Forty shelves a year are needed for the cabinet of a battery-powered lift cart, each to carry a charger above the control electronics. The space is 476 mm wide between two side plates, and runs from 3 mm (behind the rear panel) to 265 mm (the mast), measured from the panel's outer face. The charger weighs 1.4 kg and covers 190 by 110 mm, centred at 170 mm, with a fixing ear at each end that reaches 107 mm from the middle. A lowering resistor, 50 by 28 mm, also goes on the shelf. About two dozen leads of up to 6 mm must pass upward near the two sides. The shelf ties the side plates together, holds the rear panel's screws, and needs a sound earth connection.

The load is small, so the edge threads set the thickness. In 12 mm aluminium 6061-T6, three M6 screws from each side plate still have 3 mm of metal above and below. Five M4 threads in the rear edge hold the panel.

The plate is laser-cut, then drilled and tapped in a jig. Two windows of 84 by 170 mm, with 15 mm corners, let the leads through. They start 128 mm from the middle, which keeps 21 mm from the charger's ears, and leave 26 mm of rim for the side screws.

The middle stays solid under the charger. The resistor and the earth screw sit behind it, 60 mm to either side of the middle. All their threads run right through. Anodising insulates, so the spot round the M5 earth screw is masked and stays bare.

CAD program (CadQuery, mm):

```python
"""Upper shelf."""

import math
import cadquery as cq

MAST_HALF = 238
MAST_Y = 265
SIDE_T = 12
PANEL_T = 3
SHELF_T = 12
SHELF_WINDOW = (128, 212, 45, 215)
PANEL_XS = (-204, -102, 0, 102, 204)
DEVICE_EAR = 6
CHARGER = (190, 110, 60)
CHARGER_AT = (0, 170)
EARTH_AT = (60, 60)
RESISTOR, RESISTOR_AT = (50, 28, 16), (-60, 60)
PITCH = {3: 0.5, 4: 0.7, 5: 0.8, 6: 1, 8: 1.25, 10: 1.5, 12: 1.75}
HANDS = (1, -1)  # right, left
SHELF_SCREW_YS = (14, 52, 237)


def ears(size, at):
    return [(at[0] + hand * (size[0] / 2 + DEVICE_EAR), at[1]) for hand in HANDS]


def tap(part, plane, points, d, depth):
    """A thread at its major diameter, with the tap drill two pitches deeper."""
    pitch = PITCH[d]
    face = cq.Workplane(plane)
    part = part.copyWorkplane(face).pushPoints(points).hole(d, depth)
    return part.copyWorkplane(face).pushPoints(points).hole(round(d - pitch + 0.01, 1), depth + 2 * pitch)


def thread_depth(d, length, grip):
    """1.5 pitches and more past the tip of the screw."""
    return math.ceil(length - grip + 1.6 * PITCH[d])


near, far, rear, front = SHELF_WINDOW
shelf = cq.Workplane("XY").box(2 * MAST_HALF, MAST_Y - PANEL_T, SHELF_T, centered=(True, False, False)).translate((0, PANEL_T, 0))

# cable ways
window = (
    cq.Workplane("XY")
    .box(far - near, front - rear, SHELF_T, centered=False)
    .edges("|Z")
    .fillet(15)
    .translate((near, rear, 0))
)
shelf = shelf.cut(window).cut(window.mirror("YZ"))

for hand in HANDS:
    side = cq.Plane(origin=(hand * MAST_HALF, 0, SHELF_T / 2), xDir=(0, 1, 0), normal=(hand, 0, 0))
    shelf = tap(shelf, side, [(y, 0) for y in SHELF_SCREW_YS], 6, thread_depth(6, 25, SIDE_T))

rear_edge = cq.Plane.named("XZ", origin=(0, PANEL_T, SHELF_T / 2))
shelf = tap(shelf, rear_edge, [(x, 0) for x in PANEL_XS], 4, thread_depth(4, 10, PANEL_T))

top = cq.Plane.named("XY", origin=(0, 0, SHELF_T))
shelf = tap(shelf, top, ears(CHARGER, CHARGER_AT) + ears(RESISTOR, RESISTOR_AT), 4, SHELF_T)
shelf = tap(shelf, top, [EARTH_AT], 5, SHELF_T)

result = shelf
```
